A camera ball hangs below an aircraft and turns endlessly on this shaft; 200 a year. z = 0 is the lower end, z up, mm.

Two arms carrying the ball are screwed up against the lower end, with 2.2 mm screws at (±15, ±34). Going up come two 15 × 24 × 5 ball bearings, from z 6 and z 14, with a loose spacer between; a motor rotor with a 15.05 bore, z 19 to 29; an M12 × 1 nut, 6 high; and a ring magnet with a 12.1 bore, up to z 37.5. The bearings' inner rings are 17.9 across. A 7.9 mm slip ring and its wires run down the middle. The slip ring's rotor has an 8.3 mm collar, z 19.1 to 23.8, which is glued into the shaft and turns with it; its body stands still. Below, from z 1.5 to 16.5, a glued nylon tube, 8.3 mm outside and 7.3 mm inside, guards the wires.

The lower bearing goes on while the shaft is bare. Everything above it follows when the finished ball already hangs there, so it must go on without force.

The ball and arms weigh about 0.7 kg, 39 N at 5.7 g; the motor gives 0.1 N·m.

The bearings decide the shape, so I turn journal, thread and bore in one chucking, which keeps them true to each other. Aluminium is ample for 39 N. The holes in the flange are drilled afterwards.

The flange is 86 mm across and 2.5 mm thick, to reach the arms' screws. It also has two 22 mm windows. A 17.5 mm shoulder ends at z 6 and touches only the lower bearing's inner ring.

The journal has two sizes. Over the first 5.5 mm it is 15.01 mm, a light press fit for the lower bearing, put on with the flange flat on the anvil. Above that it is 14.97 mm, so the upper bearing slides on with 0.03 mm of play and is set with retaining compound. No press force then passes through the finished ball. The nut clamps rotor, rings and spacer against the shoulder.

The 8.4 mm bore clears the slip ring's still body by 0.25 mm all round, and leaves 0.05 mm all round for the glue on the collar and the nylon tube. It widens to 11 mm at the bottom, where the wires turn outwards.

The model, in FreeCAD:

```python
"""Pan shaft. Here z counts from the ball's centre, so the shaft's lower end is at z = 60."""

import math

import FreeCAD as App
import Part
from FreeCAD import Vector


def circle_of(radius, count):
    angles = [2 * math.pi * k / count for k in range(count)]
    return [Vector(radius * math.cos(a), radius * math.sin(a), 0) for a in angles]


def corners(x, y):
    return [Vector(a * x, b * y, 0) for a in (-1, 1) for b in (-1, 1)]


YOKE_Z = 60
YOKE_T = 2.5
YOKE_D = 86
YOKE_BOLTS = corners(15, 34)
YOKE_WINDOWS, YOKE_WINDOW_D = circle_of(27, 2), 22
BEARING_6802 = (15, 17.9, 24, 5)
PAN_BEARINGS = (66, 74)
JOURNAL_D = 15.01
SHOULDER_D = 17.5
PAN_THREAD = (88, 97)
PAN_PRESS_L, PAN_SLIDE_D = BEARING_6802[3] + 0.5, BEARING_6802[0] - 0.03
PAN_SHAFT_PROFILE = (
    [
        (YOKE_D - 0.6, YOKE_Z), (YOKE_D, YOKE_Z + 0.3), (YOKE_D, YOKE_Z + YOKE_T), (SHOULDER_D, YOKE_Z + YOKE_T), (SHOULDER_D, PAN_BEARINGS[0]),
        (JOURNAL_D, PAN_BEARINGS[0]), (JOURNAL_D, PAN_BEARINGS[0] + PAN_PRESS_L), (PAN_SLIDE_D, PAN_BEARINGS[0] + PAN_PRESS_L + 0.5),
        (PAN_SLIDE_D, 85.5), (PAN_SLIDE_D - 1, 86), (12, 86), (12, PAN_THREAD[1] - 0.6), (10.8, PAN_THREAD[1])
    ],
    [(11, YOKE_Z), (8.4, YOKE_Z + 1.3), (8.4, PAN_THREAD[1])],
)


def discs(centres, diameter):
    return [Part.Face(Part.Wire(Part.makeCircle(diameter / 2, centre))) for centre in centres]


def through(piece, outlines):
    """Cuts plan outlines through the piece in hand."""
    for outline in outlines:
        piece = piece.cut(outline.extrude(Vector(0, 0, 120)))
    return piece


def half_section(outside, inside):
    """The section of a round piece from its (diameter, z) outlines."""
    points = [Vector(d / 2, 0, z) for d, z in [*outside, *reversed(inside)]]
    return Part.Face(Part.makePolygon(points + points[:1]))


part = half_section(*PAN_SHAFT_PROFILE).revolve(Vector(0, 0, 0), Vector(0, 0, 1), 360)
part = through(part, discs(YOKE_BOLTS, 2.4) + discs(YOKE_WINDOWS, YOKE_WINDOW_D))

result = part
Part.show(result)
```
